Between the legs of a delivery drone hangs a tray: batteries on top, parcel releases below. Datum: the tray's centre; x across, y to the rear.

- Four leg clamps rest on its top face, with M4 threads at (±138, ±66). They leave 297 mm across.
- Four release units hang below, with M3 threads at x = −112, −56, 64 and 117, each at y = −61 and −21.
- A fuse box hangs below, with M3 threads at (−112, 56) and (−72, 56).
- Two battery packs, each 190 × 75 × 55 mm and together up to 3.9 kg, lie side by side with their length along x, over most of those screws. Each is held lengthwise by a strap 20 mm wide, at y = ±36, whose two ends close on themselves. Packs may overhang a few millimetres.

Any one release may carry 98 N, and twice that in a gust, at y = −60; the worst for bending is at x = −55. Hands, straps and leads touch the edges. Rain and mud. 200 a year.

The worst load is one parcel between the front clamps: 98 N × 83 × 193 / 276 = 5.7 N m. If only the front half of a 3 mm plate carries it, with its share of the packs, the stress across the screw holes is about 70 MPa. Aluminium 7075-T6 easily takes twice that in a gust.

A flat plate of 292 × 146 mm, cut by laser, fits between the clamps and needs no tool. The packs overhang it by 2 mm a side.

The screws for releases and fuse are countersunk, so the packs lie flat. Each strap end loops round a 4.5 mm bridge between two slots, 25 × 3.5 mm. The inner slots leave 218 mm for the 190 mm packs.

Two rows of seven 3.4 mm holes and four more slots are also cut. Tumbling breaks all edges before painting, since hands and straps meet them.

CAD program (FreeCAD, mm):

```python
"""Tray."""

import FreeCAD as App
import Part
from FreeCAD import Vector

LEG_Y = 66
CLEARANCE = {2.5: 2.9, 3: 3.4, 4: 4.5}
COUNTERSINK = 6.72  # head of an M3 screw, ISO 10642
PLATE_CORNER = 4
TRAY = (292, 146)
TRAY_T = 3
TRAY_BOLT_X = 138
TRAY_ROWS, TRAY_ROW_PITCH, TRAY_ROW_HOLES = (-62, 124), 17, 7
TRAY_SLOTS, TRAY_SLOT = [(x, y) for x in (-20, 20) for y in (-38, 38)], (18, 3.5)
STRAP_Y = 36
STRAP_SLOTS = ((-140, -132), (90, 98))
STRAP_SLOT = (25, 3.5)
RELEASE_XS, RELEASE_Y = (-118, -62, 58, 111), -31  # the point of each release from which its screws are measured
FLANGE_SCREWS = (-30, 10)
FLANGE_SCREW_Z = 6
FUSE_AT = (-92, 56)
FUSE_SCREWS = 40
FUSE_BOLTS = [(FUSE_AT[0] + side * FUSE_SCREWS / 2, FUSE_AT[1]) for side in (-1, 1)]
RELEASE_BOLTS = [(x + FLANGE_SCREW_Z, RELEASE_Y + y) for x in RELEASE_XS for y in FLANGE_SCREWS]


def make_slot(x, y, length, width):
    """A slot through the tray, long in y, centred on x, y."""
    r = width / 2
    h = length / 2 - r
    a, b = Vector(x + r, y - h, 0), Vector(x + r, y + h, 0)
    c, d = Vector(x - r, y + h, 0), Vector(x - r, y - h, 0)
    wire = Part.Wire([
        Part.LineSegment(a, b).toShape(),
        Part.Arc(b, Vector(x, y + length / 2, 0), c).toShape(),
        Part.LineSegment(c, d).toShape(),
        Part.Arc(d, Vector(x, y - length / 2, 0), a).toShape(),
    ])
    return Part.Face(wire).extrude(Vector(0, 0, TRAY_T))


def make_tray():
    """Its cut edges, which hands, straps and leads meet, are broken 0.2 to 0.5 by tumbling before it is painted."""
    tray = Part.makeBox(*TRAY, TRAY_T, Vector(-TRAY[0] / 2, -TRAY[1] / 2, 0))
    tray = tray.makeFillet(PLATE_CORNER, [e for e in tray.Edges if e.BoundBox.ZLength > TRAY_T / 2])

    cuts = [Part.makeCylinder(CLEARANCE[4] / 2, TRAY_T, Vector(x, y, 0))
            for x in (-TRAY_BOLT_X, TRAY_BOLT_X) for y in (-LEG_Y, LEG_Y)]
    rows = [(x, (i - (TRAY_ROW_HOLES - 1) / 2) * TRAY_ROW_PITCH) for x in TRAY_ROWS for i in range(TRAY_ROW_HOLES)]
    cuts += [Part.makeCylinder(CLEARANCE[3] / 2, TRAY_T, Vector(x, y, 0))
             for x, y in RELEASE_BOLTS + FUSE_BOLTS + rows]
    cuts += [make_slot(x, y, *TRAY_SLOT) for x, y in TRAY_SLOTS]
    cuts += [make_slot(x, y, *STRAP_SLOT) for pair in STRAP_SLOTS for x in pair for y in (-STRAP_Y, STRAP_Y)]
    tray = tray.cut(cuts)

    # the packs lie over most of these screws
    sinks = [Part.makeCone(COUNTERSINK / 2, 0, COUNTERSINK / 2, Vector(x, y, TRAY_T), Vector(0, 0, -1))
             for x, y in RELEASE_BOLTS + FUSE_BOLTS]
    return tray.cut(sinks)


result = make_tray()
Part.show(result)
```
